The lower rear cover of a robot is a 3 mm ABS shell, screwed from below, that comes off for access to the wheels. Behind each drive wheel one M4 screw holds it to the base plate. This part, fixed inside the shell, receives that screw.

Datum: the screw's axis, on the plate's upper face; x forward, y outward.
- The screw comes from below and reaches 8 mm above the plate.
- The shell's inner face passes at y 10.6. It runs about 8° to the x axis, nearer to the robot's middle towards the rear.
- The tyre, at the end of its spring travel, comes to x 15 at a height of 15 mm above the plate, and nearer higher up.
- Load: a 100 N knock on the shell.
- Floor water and dirt.
- Left and right sides mirror each other; one piece for both is wanted.
- 800 a year.

Nothing here calls for a mould: the part is a small prism with one curved side. I mill it from 15 mm ABS sheet, which bonds to the ABS shell and is not harmed by floor water. A laser would melt and char ABS this thick, and the fumes are poisonous.

It is 26 mm long and centred on the screw, so it ends at x 13 and leaves 2 mm to the tyre at its worst. The outer edge follows the shell with 0.15 mm for glue. That gives about 26 × 15 = 390 mm² of bond, and a 100 N knock loads it with 0.26 N/mm².

The inner edge lies 6 mm from the screw's axis. A 5 mm hole right through takes a heat-set brass insert, so the screw can be undone often. As the hole goes through and both faces are alike, the block turned over fits the other side.

The model, in build123d:

```python
"""Rear skirt block, as it stands on the left side.

The origin is midway between the drive wheels, at half the block's height:
the screw's axis is at x -95, y 209, and the plate's upper face at z -7.5.
"""

import math
from build123d import *

NOSE = 255
WALL = 3
CORNER_HALF = 205
BASE_HALF = 230
CORNERS = {1: (157.5, 100), -1: (175, 80)}  # front and rear: x of the centre, radius
SKIRT_DRAFT = 1.1  # each skirt narrows from the side seam
BLOCK_T = 15
SKIRT_BLOCK_LENGTH, SKIRT_BLOCK_EDGE, SKIRT_SCREW = 26, 6, {1: (103, 207), -1: (-95, 209)}  # front and rear
INSERT_HOLE = 5
BOND = 0.15


def end_edges(way, half, inset, draft=0):
    """The front or rear half of the plan: a crowned side, a corner and a flat end, mirrored about the centre line."""
    x, radius = CORNERS[way]
    y, radius, top, lean = CORNER_HALF - radius, radius - inset, half - inset, math.radians(draft)
    run, rise = x * math.cos(lean) + (top - y) * math.sin(lean), (top - y) * math.cos(lean) - x * math.sin(lean)
    first, last = lean + 2 * math.atan((rise - radius) / run), math.asin(min((NOSE - inset - x) / radius, 1))
    a, b, c = (Vector(way * (x + radius * math.sin(turn)), y + radius * math.cos(turn)) for turn in (first, (first + last) / 2, last))
    left = [Edge.make_tangent_arc((0, top), (way * math.cos(lean), -math.sin(lean)), a), Edge.make_three_point_arc(a, b, c)]
    return [*left, Edge.make_line(c, (c.X, -c.Y)), *(edge.mirror(Plane.XZ) for edge in left[::-1])]


def plan(half, inset, z=0, draft=0):
    """The whole plan of the skin at that half width, inset all round, lying at z."""
    face = Face(Wire(end_edges(1, half, inset, draft) + end_edges(-1, half, inset, draft)))
    return Pos(Z=z) * (face if face.normal_at().Z > 0 else -face)


def holes(d, points):
    """Round holes in the sketch that is being drawn."""
    with Locations(*points):
        Circle(d / 2, mode=Mode.SUBTRACT)


way = -1

with BuildPart() as block:
    with BuildSketch():
        with Locations(SKIRT_SCREW[way]), Locations((0, -SKIRT_BLOCK_EDGE)):
            Rectangle(SKIRT_BLOCK_LENGTH, 40, align=(Align.CENTER, Align.MIN))
        add(plan(BASE_HALF, WALL + BOND, draft=SKIRT_DRAFT), mode=Mode.INTERSECT)
        holes(INSERT_HOLE, [SKIRT_SCREW[way]])
    extrude(amount=BLOCK_T / 2, both=True)

result = block.part
```
